- A clear pane for the door of a stone-cutting machine. It must not shatter when a stone chip hits it.
- Datum: upper left corner of the door's opening.
- Opening: 660 mm wide, straight top, left side 1,020 mm, right side 967 mm, lower edge on an arc of 5,700 mm radius, corners rounded by 8 mm.
- Twelve M6 studs stand 20 mm outside the opening, evenly spaced from the middle of its top, about 285 mm apart.
- A gasket lies in front and a clamp frame behind; both are 40 mm wide round the opening.
- A door post stands 45 mm beyond the right side.
- Stainless steel door; temperature may change by 30 °C. Water and slurry on one face.
- 60 a year, for left and right doors.

Chips rule out glass and acrylic, which crack. I use 5 mm polycarbonate, routed to outline and drilled on a vacuum table. The curved edge costs nothing extra that way.

The pane follows the opening 40 mm outside it all round, as wide as gasket and clamp. That makes it 740 mm wide and 1,100 mm high at most, and leaves 5 mm to the post.

The twelve holes are 8 mm for 6 mm studs. Over 1.1 m and 30 °C, polycarbonate grows more than the stainless door by 1.1 x 49 x 10⁻⁶ x 30 = 1.6 mm, or 0.8 mm at each end. The holes give 1 mm each way, so the studs don't load the plastic.

It is flat with no front or back, so the opposite door takes the same pane turned over.

The part in FreeCAD (millimetres):

```python
"""Inner pane, seen from in front of the right door: x runs to the right and y up. The upper left corner of the opening lies at x = 130, y = 1820."""

import math
import FreeCAD as App
import Part
from FreeCAD import Vector

DOOR_WINDOWS, WINDOW_TOP, WINDOW_LOW, WINDOW_R = ((130, 790), (920, 1575)), 1820, 798, 5700
CORNER_R = 8
PANE_T = 5
PANE_LAP = 40
STUD_PITCH = 300
PANE_HOLE = 8
Z = Vector(0, 0, 1)


def arc(centre, radius, start, end):
    points = [centre + Vector(math.cos(a), math.sin(a), 0) * radius for a in (start, (start + end) / 2, end)]
    return Part.Arc(*points).toShape()


def door_window(u, lap=0):
    """Square above; the lower edge follows one arc across the door. The outline lies lap outside the opening."""
    left, right = u[0] + CORNER_R, u[1] - CORNER_R
    top = WINDOW_TOP - CORNER_R
    radius = CORNER_R + lap
    middle = Vector(0, WINDOW_LOW + WINDOW_R, 0)
    reach = WINDOW_R - CORNER_R  # from the middle of the lower arc to the middles of the lower corners
    a0, a1 = [1.5 * math.pi + math.asin(x / reach) for x in (left, right)]
    low_left, low_right = [middle + Vector(math.cos(a), math.sin(a), 0) * reach for a in (a0, a1)]
    return [
        Part.LineSegment(Vector(right, WINDOW_TOP + lap, 0), Vector(left, WINDOW_TOP + lap, 0)).toShape(),
        arc(Vector(left, top, 0), radius, math.pi / 2, math.pi),
        Part.LineSegment(Vector(u[0] - lap, top, 0), Vector(u[0] - lap, low_left.y, 0)).toShape(),
        arc(low_left, radius, math.pi, a0),
        arc(middle, WINDOW_R + lap, a0, a1),
        arc(low_right, radius, a1, 2 * math.pi),
        Part.LineSegment(Vector(u[1] + lap, low_right.y, 0), Vector(u[1] + lap, top, 0)).toShape(),
        arc(Vector(right, top, 0), radius, 0, math.pi / 2),
    ]


def point_at(edges, distance):
    for edge in edges:
        if distance <= edge.Length:
            return edge.valueAt(edge.getParameterByLength(distance))
        distance -= edge.Length
    return edges[0].valueAt(edges[0].FirstParameter)


def stud_points(rim):
    """Evenly spaced round an opening, from the middle of its top."""
    length = sum(edge.Length for edge in rim)
    start, count = rim[0].Length / 2, 2 * math.ceil(length / STUD_PITCH / 2)
    points = [point_at(rim, (start + k * length / count) % length) for k in range(count)]
    return [Vector(round(p.x), round(p.y), 0) for p in points]


thickness = PANE_T

outline = Part.Wire(door_window(DOOR_WINDOWS[0], PANE_LAP))
pane = Part.Face(outline).extrude(Z * thickness)
holes = [Part.makeCylinder(PANE_HOLE / 2, thickness + 2, p - Z, Z)
         for p in stud_points(door_window(DOOR_WINDOWS[0], PANE_LAP / 2))]
pane = pane.cut(Part.makeCompound(holes))

result = pane
Part.show(result)
```
